This is the bar across the nose of a 94 kg field robot. It takes knocks and serves as a lifting handle. Datum: the front faces of two steel blocks that carry it, each 19 mm wide and 32 mm high, centred 148 mm either side of the middle. The plastic body's lower edge passes 26 mm above the blocks' centre line and stands 3 mm forward of their faces; the body's front is 442 mm wide and must be covered. Soft ends, 40 mm long, will be moulded to suit your section. Loads: 450 N upward at the middle, and a slow push of 380 N against a post anywhere, soft ends included. Outdoor use, often wet. Make 300 a year.

A person lifts here and the machine leans on posts here, so the bar must be stiff both upward and backward. A square tube does both: 38.1 x 38.1 x 1.5 mm S235 from stock.

Its top lies 19 mm above the centre line, 7 mm under the body's edge, and its front stands 35 mm ahead of that edge. The flat back is just tall enough for the 32 mm blocks to be welded on. Cut to 496 mm, the steel covers the 442 mm front with 27 mm to spare at each side. Lifting gives 450 x 296 / 4 = 33 N m, about 13 MPa. A push on a soft end, 140 mm outside a block, gives 53 N m and 21 MPa. The ends stay open as sockets for the soft pieces. The blocks need no holes, but the wet does: paint hardly reaches the inside, and the soft ends hold in any water that creeps past them. With no way out, that water would rust the 1.5 mm wall from within, so the underside has two 6 mm drains on its centre line, 50 mm from the ends. There they clear soft plugs up to 45 mm deep. Lifting doesn't bend the bar outside the blocks, and a push hardly strains the middle of the underside.

CAD program (build123d, mm):

```python
"""Nose bumper. The origin is in the middle of the tube, 19.05 mm ahead of the blocks' front faces; x runs along the bar, y toward the blocks, z up."""

from build123d import *

SIDES = (1, -1)
X, Y, Z = Vector(1, 0, 0), Vector(0, 1, 0), Vector(0, 0, 1)
THICK = 4.76
TUBE_W, TUBE_H, TUBE_WALL, TUBE_R = 25.4, 38.1, 1.5, 3
RIVET_NUT_HOLE = 9
WHEEL_D = 380
AXLE_Z = WHEEL_D / 2
AXLE_FLATS = 16
SEAM_Z = AXLE_Z - AXLE_FLATS / 2 - THICK
UPPER_Z = SEAM_Z + TUBE_H / 2
MID_CROSS_Y, MID_CROSS_HALF = -228, 360
CASTOR_CROSS_Y, CASTOR_CROSS_HALF = -503, 283
NOSE_CROSS_Y, NOSE_CROSS_HALF = -660, 200
FLOOR_CROSS_Y, FLOOR_CROSS_HALF = 175, 200
TAIL_CROSS_Y, TAIL_CROSS_X = 222, (-200, MID_CROSS_HALF)
HEAD_RAIL_Y = (MID_CROSS_Y + TUBE_W / 2, 278)
MAIN_RAIL_Y = (MID_CROSS_Y - TUBE_W / 2, TAIL_CROSS_Y - TUBE_H / 2)
NOSE_RAIL_Y = (NOSE_CROSS_Y + TUBE_W / 2, CASTOR_CROSS_Y - TUBE_W / 2)
FLOOR_SCREW_X = {MID_CROSS_Y: 300, CASTOR_CROSS_Y: 130, FLOOR_CROSS_Y: 150}  # by cross tube
SLEEVE_HOLE = 16
NOSE_BUMPER_Z = 201
NOSE_BUMPER_HALF = 248
NOSE_BUMPER_BOLT_X = 148
NOSE_DRAIN_X, NOSE_DRAIN_D = NOSE_BUMPER_HALF - 50, 6  # water that creeps past the soft ends leaves here
TAIL_BUMPER_X = (-265, 550)
TAIL_SCREW_X = (-105, 105, 298)
ANTENNA_X = 294
BEAM_HALF = 312
LEG_X = 240
LEAD_HOLE = 14
HOSE_CLIP_Y = -75
HEAD_BOLT_Y = (25, 185)  # two M8 x 70, from below


def at(origin, z_dir=Z, x_dir=None):
    """The place whose z axis points along z_dir."""
    if x_dir is None:
        x_dir = X if abs(Vector(z_dir).normalized().X) < 0.5 else Y
    z_dir = Vector(z_dir).normalized()
    return Plane(origin=origin, x_dir=Vector(x_dir) - z_dir * z_dir.dot(Vector(x_dir)), z_dir=z_dir).location


def span(ends):
    return ends[1] - ends[0]


def middle(ends):
    return (ends[0] + ends[1]) / 2


def box_tube(length, top_holes=(), cross_holes=(), post_holes=(), drain_holes=(), width=TUBE_W, height=TUBE_H):
    """Frame tube along x. Holes: (x, y, d) in the top wall, (x, z, d) through both side walls, (x, y, d) from top to bottom, (x, y, d) in the bottom wall."""
    with BuildPart() as tube:
        with BuildSketch(Plane.YZ):
            RectangleRounded(width, height, TUBE_R)
            RectangleRounded(width - 2 * TUBE_WALL, height - 2 * TUBE_WALL, TUBE_R - TUBE_WALL, mode=Mode.SUBTRACT)
        extrude(amount=length / 2, both=True)
        for holes, depth in ((top_holes, 2 * TUBE_WALL), (post_holes, height)):
            for x, y, d in holes:
                with Locations((x, y, height / 2)):
                    Hole(d / 2, depth)
        for x, y, d in drain_holes:
            with Locations((x, y, 2 * TUBE_WALL - height / 2)):
                Hole(d / 2, 2 * TUBE_WALL)
        for x, z, d in cross_holes:
            with Locations(at((x, width / 2, z), Y)):
                Hole(d / 2, width)
    return tube.part


def rivet_nut_holes(cross_y):
    return [(s * FLOOR_SCREW_X[cross_y], 0, RIVET_NUT_HOLE) for s in SIDES]


TUBES = {
    "Main rail": dict(length=span(MAIN_RAIL_Y)),
    "Nose rail": dict(length=span(NOSE_RAIL_Y)),
    "Head rail": dict(length=span(HEAD_RAIL_Y), top_holes=[(HOSE_CLIP_Y - middle(HEAD_RAIL_Y), -5, 3.3)],
                      post_holes=[(y - middle(HEAD_RAIL_Y), 0, SLEEVE_HOLE) for y in HEAD_BOLT_Y]),
    "Mid cross tube": dict(length=2 * MID_CROSS_HALF, top_holes=rivet_nut_holes(MID_CROSS_Y), post_holes=[(s * LEG_X, 0, SLEEVE_HOLE) for s in SIDES]),
    "Castor cross tube": dict(length=2 * CASTOR_CROSS_HALF, top_holes=rivet_nut_holes(CASTOR_CROSS_Y)),
    "Floor cross tube": dict(length=2 * FLOOR_CROSS_HALF, top_holes=rivet_nut_holes(FLOOR_CROSS_Y)),
    "Nose cross tube": dict(length=2 * NOSE_CROSS_HALF, cross_holes=[(s * NOSE_BUMPER_BOLT_X, NOSE_BUMPER_Z - UPPER_Z, SLEEVE_HOLE) for s in SIDES]),
    "Tail cross tube": dict(length=span(TAIL_CROSS_X), width=TUBE_H, post_holes=[(x - middle(TAIL_CROSS_X), 0, SLEEVE_HOLE) for x in TAIL_SCREW_X]),
    "Nose bumper": dict(length=2 * NOSE_BUMPER_HALF, width=TUBE_H, drain_holes=[(s * NOSE_DRAIN_X, 0, NOSE_DRAIN_D) for s in SIDES]),
    "Tail bumper": dict(length=span(TAIL_BUMPER_X), width=TUBE_H),
    "Arch beam": dict(length=2 * BEAM_HALF, height=TUBE_W, post_holes=[(s * ANTENNA_X, 0, LEAD_HOLE) for s in SIDES]),
}

result = box_tube(**TUBES['Nose bumper'])
```
